- Leads cooling air from an aircraft's top cover down to one engine cylinder. Datum: centre of the flat rim on top of the cylinder's shroud, 128 x 150 mm (across x fore and aft). The opening in the rim is 114 x 108 mm, centred 10 mm aft.
- Air arrives through a 60 x 116 mm port in the cover, centred 83 mm outboard and 60 mm forward.
- The cover is a curved sheet, roughly 125 mm above the datum inboard and 45 mm outboard. The duct is carried by it and comes off with it.
- Against the shroud goes a sponge seal, 8 mm wide and 10 mm high when squeezed.
- The engine's air intake stands 131 mm inboard of the datum and wants some cold air too.
- The air is cool; cylinder heads nearby reach 200 °C. Engine vibration.
- 12 of this hand a year.

Inlet and outlet are offset both ways and the roof is a curved surface, so this is an awkward box. Printing it in nylon powder needs no tool, which suits twelve a year. It is built standing on its floor.

The walls are 2 mm. The plan is a seven-sided outline that just takes in both the port and the shroud. Its floor lies 10 mm above the shroud, the height of the squeezed seal, and has an opening of 110 x 132 mm. This covers 2 mm of the shroud's opening at each side and leaves its whole length free. In front, the shroud's rim stands 22 mm into the flow.

At the top a 7 mm flange follows the cover's underside with a gap of 0.8 mm. An elastic silicone bead fills it and takes up vibration and the difference in expansion. A 26 mm hole in the inboard wall, 80 mm above the shroud, bleeds cold air toward the intake.

Nylon wouldn't stand 200 °C. It relies on the cool air inside it, so the heat after shutdown must be tested.

The part in FreeCAD (millimetres):

```python
"""Port duct, in the aircraft's axes: x outboard to port, y aft, z up. The brief's datum lies at (131, 1390, 24)."""

import math
import FreeCAD as App
import Part
from FreeCAD import Vector

SKIN = 2.5
COVER_BEAD = 0.8  # elastic adhesive between the hump cover and its nylon floors and ducts
ROOT_X, ROOT_Y, ROOT_CHORD = 700, 730, 460
RISE = 0.115
FOIL_UP, FOIL_NOSE = 38, 0.0015
BODY_UP, BLEND_UP = 24, 450  # the body's own section, and the x from which it turns into the wing's
NOSE_R = 14  # where the leading edges meet
BODY = [(0, 1720, -30, 45), (140, 1714, -27, 58), (275, 1665, -13, 66), (410, 1510, 14, 44), (550, 1340, 36, 18),
        (ROOT_X, ROOT_Y + ROOT_CHORD, ROOT_CHORD * RISE, 0)]
HUMP = [(0, 109, 170), (150, 137, 190), (300, 147, 228), (500, 148, 264), (700, 141, 281), (1000, 129, 284), (1300, 121, 278), (1550, 121, 250), (1750, 117, 205)]
HUB_Z = -28
CYLINDER_Y = 1390
SHROUD_X, SHROUD_TOP, SHROUD_MOUTH, DUCT_SEAL = 131, 52, (110, 132), (8, 10)  # the seal's width and height
DUCT, DUCT_WALL, DUCT_FLANGE = [(68, 1316), (150, 1316), (176, 1266), (250, 1266), (250, 1396), (198, 1464), (68, 1464)], 2, 7
INTAKE_BLEED = (104, 26)  # z and diameter of a hole in each duct, which gives the throttle cold air
DUCT_Z = HUB_Z + SHROUD_TOP + DUCT_SEAL[1]


def curve(table, column=1):
    """A spline through one column of a table."""
    xs, ys = [r[0] for r in table], [r[column] for r in table]
    h, bend = [b - a for a, b in zip(xs, xs[1:])], [0.0] * len(xs)
    for _ in range(40):
        for i in range(1, len(xs) - 1):
            turn = (ys[i + 1] - ys[i]) / h[i] - (ys[i] - ys[i - 1]) / h[i - 1]
            bend[i] = (6 * turn - h[i - 1] * bend[i - 1] - h[i] * bend[i + 1]) / (2 * (h[i - 1] + h[i]))

    def at(x):
        i = sum(1 for knot in xs[1:-1] if knot <= x)
        b = (x - xs[i]) / h[i]
        return (1 - b) * ys[i] + b * ys[i + 1] + (((1 - b) ** 3 + b - 1) * bend[i] + (b ** 3 - b) * bend[i + 1]) * h[i] ** 2 / 6
    return at


tail_y, tail_z, back_swell = (curve(BODY, k) for k in (1, 2, 3))
hump_height = curve(HUMP)
hump_width = curve(HUMP, 2)


def foil(u):
    """NACA four-digit thickness along the chord, 1 at most, with a slight chine at the nose."""
    e = math.sqrt(FOIL_NOSE)
    root = math.sqrt(u + FOIL_NOSE) - e if u > 0 else u / (2 * e)
    return (2.969 * root / (math.sqrt(1 + FOIL_NOSE) - e) - 1.26 * u - 3.516 * u ** 2 + 2.843 * u ** 3 - 1.036 * u ** 4) / 0.925


def bell(r, fullness):
    return max(1 - abs(r) ** fullness, 0) ** 2.2


def body_chord(x):
    r = math.hypot(x, NOSE_R)
    return r * ROOT_Y / math.hypot(ROOT_X, NOSE_R), tail_y(r), tail_z(r)


def blended(x, start, own, wing):
    return own + (wing - own) * (max(x - start, 0) / (ROOT_X - start)) ** 2


def height(x, y):
    """The back of the aircraft as a height over the plan."""
    front, rear, lift = body_chord(x)
    u, r = (y - front) / (rear - front), math.hypot(x, NOSE_R)
    behind = y - front - 100 * max(1 - r / 200, 0) ** 2 * math.tanh(6 * u) ** 2  # the nose ridge fades into the back
    v = behind / (behind + rear - y)
    swell = 5.3 * max(v, 0) ** 1.1 * max(1 - v, 0) ** 1.35
    hump = hump_height(y) * bell(x / hump_width(y), 2.8) * (1 - math.exp(-behind / 130))
    return u * lift + SKIN + blended(x, BLEND_UP, BODY_UP, FOIL_UP) * (rear - front) / ROOT_CHORD * foil(v) + back_swell(r) * swell + hump


def slope(x, y):
    h = height(x, y)
    return h, (height(x + 0.01, y) - h) / 0.01, (height(x, y + 0.01) - h) / 0.01


def back_z(x, y, depth=0.0):
    """Where the face that lies so deep under the back is met."""
    a, b = x, y
    for _ in range(20):
        (h, p, q), was = slope(a, b), (a, b)
        n = math.sqrt(1 + p * p + q * q)
        a, b = x - depth * p / n, y - depth * q / n
        if math.hypot(a - was[0], b - was[1]) < 0.002:
            break
    return h + p * (a - was[0]) + q * (b - was[1]) - depth / n


def spline(points):
    bspline = Part.BSplineCurve()
    bspline.interpolate(Points=points, Parameters=[float(i) for i in range(len(points))])
    return bspline.toShape()


def line(a, b):
    return Part.LineSegment(a, b).toShape()


def shifted(points, by):
    """A counter-clockwise polygon, grown by so much."""
    out = []
    for a, b, c in zip([points[-1], *points], points, [*points[1:], points[0]]):
        u, v = (Vector(*b) - Vector(*a)).normalize(), (Vector(*c) - Vector(*b)).normalize()
        out.append((b[0] + by * (u.y + v.y) / (1 + u.dot(v)), b[1] - by * (u.x + v.x) / (1 + u.dot(v))))
    return out


def outline(points, z, grow, corner):
    """A face at height z: the polygon, grown by so much, with rounded corners."""
    spots = [Vector(x, y, z) for x, y in shifted(points, grow)]
    arcs = []
    for a, b, c in zip([spots[-1], *spots], spots, [*spots[1:], spots[0]]):
        u, v = (a - b).normalize(), (c - b).normalize()
        half = u.getAngle(v) / 2
        reach = corner / math.tan(half)
        middle = b + (u + v).normalize() * (corner / math.sin(half) - corner)
        arcs.append((b + u * reach, middle, b + v * reach))
    edges = []
    for arc, following in zip(arcs, [*arcs[1:], arcs[0]]):
        edges += [Part.Arc(*arc).toShape(), line(arc[2], following[0])]
    return Part.Face(Part.Wire(edges))


def above(depth):
    """The space over the face that lies so deep under the back."""
    xs, first, last = range(40, 280, 8), DUCT[2][1] - 20, DUCT[-1][1] + 20
    sections = []
    for y in range(first, last + 20, 20):
        run = [Vector(x, y, back_z(x, y, depth)) for x in xs]
        right, left = Vector(xs[-1], y, 300), Vector(xs[0], y, 300)
        sections.append(Part.Wire([spline(run), line(run[-1], right), line(right, left), line(left, run[0])]))
    return Part.makeLoft(sections, True, False)


def make_port_duct():
    """Bonded under the cover, it leads the cooling air from the cover's port to the shroud of a cylinder"""
    flange = above(SKIN + COVER_BEAD + DUCT_WALL)
    flange = flange.common(outline(DUCT, -400, DUCT_FLANGE, 10 + DUCT_FLANGE).extrude(Vector(0, 0, 800)))

    duct = outline(DUCT, DUCT_Z, 0, 10).extrude(Vector(0, 0, 200))
    duct = duct.fuse(flange).removeSplitter()
    duct = duct.cut(above(SKIN + COVER_BEAD))
    duct = duct.cut(outline(DUCT, DUCT_Z + DUCT_WALL, -DUCT_WALL, 10 - DUCT_WALL).extrude(Vector(0, 0, 200)))

    dx, dy = SHROUD_MOUTH[0] / 2, SHROUD_MOUTH[1] / 2
    mouth = [(SHROUD_X - dx, CYLINDER_Y - dy), (SHROUD_X + dx, CYLINDER_Y - dy),
             (SHROUD_X + dx, CYLINDER_Y + dy), (SHROUD_X - dx, CYLINDER_Y + dy)]
    duct = duct.cut(outline(mouth, DUCT_Z, 0, 4).extrude(Vector(0, 0, DUCT_WALL)))

    bleed_z, bleed_diameter = INTAKE_BLEED
    duct = duct.cut(Part.makeCylinder(bleed_diameter / 2, 16, Vector(DUCT[0][0] - 8, CYLINDER_Y, bleed_z), Vector(1, 0, 0)))
    return duct.removeSplitter()


result = make_port_duct()
Part.show(result)
```
